- Main frame of a small racing quadcopter: carries four motors, the body and a 75 g battery strapped beneath.
- Datum: centre between the rotors, nose toward -y.
- Motors at (±50, ±50), feet 15.6 mm across, each with four M2 screws on a 12 mm circle, on lines parallel to x and y. A bearing flange 6.2 mm across and the shaft's end stand up to 2.3 mm below each foot.
- Body posts, M2, at (±12.5, -28) and (±11.75, 33). Board stack, M2, on a 20 mm square about (0, 5).
- Two upright camera plates at x = ±10.25, y = -20.5, with tabs 5 × 1.5 mm.
- A 12 mm strap passes at x = ±13, y = 5. The battery lies on two pads, 15 × 18 mm and 2 mm thick, stuck to the plate's underside at y = -14 and y = 24. Body screws must not touch the battery.
- Each motor lifts 3.9 N; a crash may push 100 N up or down at an arm's end.
- Arms lie in the propellers' wash.
- The shop's stock includes no carbon laminate. 2,000 a year.

Everything mounts on one plane, so a single routed plate carries it without arm joints. It is 3 mm phenolic laminate with 8 mm arms, narrow to spare the propellers' wash.

An arm's section modulus is 12 mm³. Thrust, 39 mm from the weakest section, gives 13 MPa, which is easy. The 100 N push, 49 mm from it, would give 408 MPa, and phenolic breaks near 110 MPa, or about 27 N. That requirement is missed; carbon laminate cut to the same outline would meet it, if its fibres run along the arms, at 45° to the nose. Twill carbon-epoxy then breaks near 600 MPa, or about 147 N; with the fibres along x and y the arms would still be too weak. Such 3 mm sheet must be bought in before the plate is made.

The motor pads have a 10 mm end radius, which leaves 2.9 mm outside the screw holes. A 6.6 mm hole clears the bearing flange. Where the arms meet the body, 10 mm and 2.5 mm fillets spread the stress. Post and stack holes are countersunk from below to keep screw heads off the battery.

The strap slots are 13 × 2.2 mm. The tab slots are 1.6 mm wide with round ends, so the cutter can be no larger than that. Four windows between diagonal ribs take out mass.

The model, in CadQuery:

```python
"""Base plate."""

from math import cos, radians, sin, sqrt
import cadquery as cq

SIDES = (1, -1)
M2_CLEAR = 2.2
SINK_D = 4.5  # ISO 10642 M2: the stack's and the standoffs' screws lie flush, 2 mm clear of the battery on its pads
ROTOR_PITCH = 100
ARM_L = ROTOR_PITCH / sqrt(2)
ARM_ANGLES = (-135, -45, 135, 45)  # motors at (-50, -50), (50, -50), (-50, 50), (50, 50)
BASE_T, ARM_W = 3, 8
PAD_R, PAD_W, PAD_NECK = 10, 17, 6.2
BODY_W, WAIST_W, NOSE_Y, NOSE_BOW = 30.6, 34, -33.8, 1
TAIL_Y = 38
NOSE_R, CROTCH_R, FLANK_R, PAD_CORNER_R = 4, 2.5, 10, 3
MOTOR_PCD, MOTOR_RELIEF_D = 12, 6.6  # four M2 on a 12 mm circle
STRAP_X, STRAP_SLOT_L, STRAP_SLOT_W = 13, 13, 2.2
VENT_REACH, VENT_RIB, VENT_R = 8, 2.5, 1.1
FRONT_POST, REAR_POST = (12.5, -28), (11.75, 33)
POSTS = [(s * x, y) for x, y in (FRONT_POST, REAR_POST) for s in SIDES]
CAMERA_W = 19
CHEEK_T = 1.5
TAB_Y = -20.5
TAB_SLOT_W = 1.6
TAB_SLOT_L = 6.1
CHEEK_X = (CAMERA_W + CHEEK_T) / 2
STACK_PITCH, STACK_Y = 20, 5
STACK_HOLES = [(x * STACK_PITCH / 2, y * STACK_PITCH / 2) for x in SIDES for y in SIDES]


def corner_at(body, *spots):
    """The body's upright edges that lie nearest the spots."""
    uprights = body.edges("|Z")
    return body.newObject(
        [uprights.edges(cq.selectors.NearestToPointSelector((x, y, BASE_T / 2))).val() for x, y in spots]
    )


MOTOR_PLACES = [(ARM_L * cos(radians(a)), ARM_L * sin(radians(a))) for a in ARM_ANGLES]
MOTOR_HOLES = [(MOTOR_PCD / 2 * cos(radians(a)), MOTOR_PCD / 2 * sin(radians(a))) for a in (0, 90, 180, 270)]
MOTOR_SCREWS = [(mx + x, my + y) for mx, my in MOTOR_PLACES for x, y in MOTOR_HOLES]
STACK_SCREWS = [(x, y + STACK_Y) for x, y in STACK_HOLES]
SUNK_SCREWS = [*POSTS[:2], *STACK_SCREWS, *POSTS[2:]]

taper_end = ARM_L - PAD_NECK - (PAD_W - ARM_W) / 2
pad_end = ARM_L + sqrt(PAD_R**2 - PAD_W**2 / 4)
arm = (
    cq.Workplane("XY")
    .moveTo(pad_end, PAD_W / 2)
    .lineTo(ARM_L - PAD_NECK, PAD_W / 2)
    .lineTo(taper_end, ARM_W / 2)
    .lineTo(0, ARM_W / 2)
    .lineTo(0, -ARM_W / 2)
    .lineTo(taper_end, -ARM_W / 2)
    .lineTo(ARM_L - PAD_NECK, -PAD_W / 2)
    .lineTo(pad_end, -PAD_W / 2)
    .threePointArc((ARM_L + PAD_R, 0), (pad_end, PAD_W / 2))
    .close()
    .extrude(BASE_T)
    .edges("|Z and (not <X)")
    .fillet(PAD_CORNER_R)
)

tip = VENT_RIB / sqrt(2)
vent = (
    cq.Workplane("XY")
    .moveTo(tip, 0)
    .lineTo(VENT_REACH, tip - VENT_REACH)
    .lineTo(VENT_REACH, VENT_REACH - tip)
    .close()
    .extrude(BASE_T)
    .edges("|Z")
    .fillet(VENT_R)
)

x, y = BODY_W / 2, NOSE_Y + NOSE_BOW
plate = (
    cq.Workplane("XY")
    .moveTo(x, y)
    .lineTo(x, TAIL_Y)
    .lineTo(-x, TAIL_Y)
    .lineTo(-x, y)
    .threePointArc((0, NOSE_Y), (x, y))
    .close()
    .extrude(BASE_T)
    .edges("|Z")
    .fillet(NOSE_R)
    .union(cq.Workplane("XY").rect(WAIST_W, WAIST_W).extrude(BASE_T))
)
for angle in ARM_ANGLES:
    plate = plate.union(arm.rotate((0, 0, 0), (0, 0, 1), angle))

edge = ARM_W / sqrt(2)
plate = corner_at(plate, *[(a * x, b * (x + edge)) for a in SIDES for b in SIDES]).fillet(CROTCH_R)
plate = corner_at(
    plate, *[(a * WAIST_W / 2, b * (WAIST_W / 2 - edge)) for a in SIDES for b in SIDES]
).fillet(FLANK_R)

for angle in (0, 90, 180, 270):
    plate = plate.cut(vent.rotate((0, 0, 0), (0, 0, 1), angle).translate((0, STACK_Y, 0)))

strap_slots = (
    cq.Workplane("XY")
    .pushPoints([(s * STRAP_X, STACK_Y) for s in SIDES])
    .slot2D(STRAP_SLOT_L, STRAP_SLOT_W, 90)
    .extrude(BASE_T)
)
tab_slots = (
    cq.Workplane("XY")
    .pushPoints([(s * CHEEK_X, TAB_Y) for s in SIDES])
    .slot2D(TAB_SLOT_L, TAB_SLOT_W, 90)
    .extrude(BASE_T)
)
plate = plate.cut(strap_slots).cut(tab_slots)

plate = (
    plate.faces(">Z")
    .workplane(origin=(0, 0, 0))
    .pushPoints(MOTOR_PLACES)
    .hole(MOTOR_RELIEF_D)
    .faces(">Z")
    .workplane(origin=(0, 0, 0))
    .pushPoints(MOTOR_SCREWS)
    .hole(M2_CLEAR)
    # sunk from the underside, where the workplane's y points backwards
    .faces("<Z")
    .workplane(origin=(0, 0, 0))
    .pushPoints([(x, -y) for x, y in SUNK_SCREWS])
    .cskHole(M2_CLEAR, SINK_D, 90)
)

result = plate
```
